At the tail of a warehouse robot, the plastic cover rests on two rubber buffers. Each needs a pillar under it: 3,000 a year.

Heights are from the ground. The pillar stands on an aluminium deck, 6 mm thick with its top at 139, which has a 9 mm hole there. Straight below, a steel rail with its top at 133 has an M8 thread 15 mm deep. The buffer is 20 mm in diameter, with an M6 stud 15 mm long, and must seat at 255.

The cover presses down with up to 170 N when someone leans on it, and drags a little sideways as it is lowered. The pillar is fitted late, among cables and electronics, with room for an ordinary spanner from the side. It should not work loose while driving.

170 N is a small load, about 1.4 MPa on the section round the M6 thread, so fitting decides the shape. A hexagon bar of 13 mm across flats takes the common M8 spanner anywhere along its length. It is 6061 aluminium, which is light and machines well.

The body is 116 mm long, from the deck at 139 to the buffer at 255. The lower end is turned to an M8 stud 16 mm long. It passes the 6 mm deck and engages 10 mm in the rail, so tightening the post also clamps the deck. The first 2 mm under the hexagon are relieved to 6.3 mm. The thread can then run out, and the shoulder seats flat. The hexagon covers the 9 mm hole by 2 mm at each flat.

Nothing in this shape locks the thread, and so short a stud, put in dry, can lose its grip as the robot shakes. So it goes in with medium threadlocker, and is tightened to 7 Nm. That pulls the 6.3 mm neck with about 4.4 kN, or 140 MPa, which the aluminium bears. The 25 Nm usual for a steel M8 screw would give about 500 MPa and break it.

The top has an M6 thread 17 mm deep, so the buffer's 15 mm stud can't bottom before the buffer seats. A 0.8 mm chamfer on the stud helps it find the rail's thread below the deck.

The part in build123d (millimetres):

```python
"""Rear cover post. z = 0 is the deck's top, 139 above the ground."""

import math
from typing import NamedTuple
from build123d import *

REAR_DECK_Z = 133
REAR_DECK_T = 6
REAR_DECK_TOP = REAR_DECK_Z + REAR_DECK_T
POST_TOP = 255
POST_AF = 13
POST_THREAD = 8
POST_STUD = 16  # goes in with medium threadlocker, tightened to 7 Nm
REAR_POST_L = POST_TOP - REAR_DECK_TOP
PITCH = {3: 0.5, 4: 0.7, 5: 0.8, 6: 1, 8: 1.25, 10: 1.5, 12: 1}  # pitch of each thread; M12 is the fine M12 x 1
Z = Vector(0, 0, 1)
UP = (Align.CENTER, Align.CENTER, Align.MIN)
CUT = Mode.SUBTRACT


class Bore(NamedTuple):
    """A machined hole. kind: drill, tap, ream (H7), or fit (H7, reamed or bored, with lead-ins). sink: a countersink's diameter."""
    at: tuple
    d: float
    depth: float
    kind: str = "drill"
    along: tuple = (0, 0, -1)
    sink: float = 0
    blind: bool = False


LEAD_IN = 0.5


def tan(angle):
    return math.tan(math.radians(angle))


def place(origin, z=Z, x=None):
    return Plane(origin, x_dir=x, z_dir=z).location


def machine(bores):
    """Cuts the holes into the part that is being built."""
    for b in bores:
        r, run = b.d / 2, 0 if b.blind else 0.5
        with Locations(place(b.at, b.along)):
            rounds((b.d, -0.5, b.depth + run), mode=CUT)
            if mouth := b.sink / 2 or (r + LEAD_IN) * (b.kind == "fit"):
                with Locations((0, 0, -0.2)):
                    Cone(mouth + 0.2, r - 0.2, mouth - r + 0.4, align=UP, mode=CUT)
            if b.kind == "fit" and not b.blind:
                with Locations((0, 0, b.depth - LEAD_IN - 0.2)):
                    Cone(r - 0.2, mouth + 0.2, LEAD_IN + 0.4, align=UP, mode=CUT)
            if b.kind == "tap" and b.blind:
                rounds((b.d - PITCH[b.d], 0, b.depth + 3 * PITCH[b.d]), mode=CUT)
            if b.kind == "ream" and b.blind:
                with Locations((0, 0, b.depth)):
                    Cone(r, 0, r * tan(31), align=UP, mode=CUT)  # the drill's point


def rounds(*steps, mode=Mode.ADD):
    """Cylinders about z, each as (diameter, from, to)."""
    for d, z0, z1 in steps:
        with Locations((0, 0, z0)):
            Cylinder(d / 2, z1 - z0, align=UP, mode=mode)


POST_RELIEF, POST_CHAMFER, POST_HOLE = (6.3, 2), 0.8, (6, 17)  # the hole takes the buffer's M6 x 15 stud
length = REAR_POST_L

with BuildPart() as part:
    with BuildSketch():
        RegularPolygon(POST_AF / 2, 6, major_radius=False)
    extrude(amount=length)
    rounds((POST_RELIEF[0], -POST_RELIEF[1], 0), (POST_THREAD, -POST_STUD, -POST_RELIEF[1]))
    chamfer(part.edges().sort_by(Axis.Z)[0], POST_CHAMFER)
    machine([Bore((0, 0, length), *POST_HOLE, "tap", blind=True)])

result = part.part
```
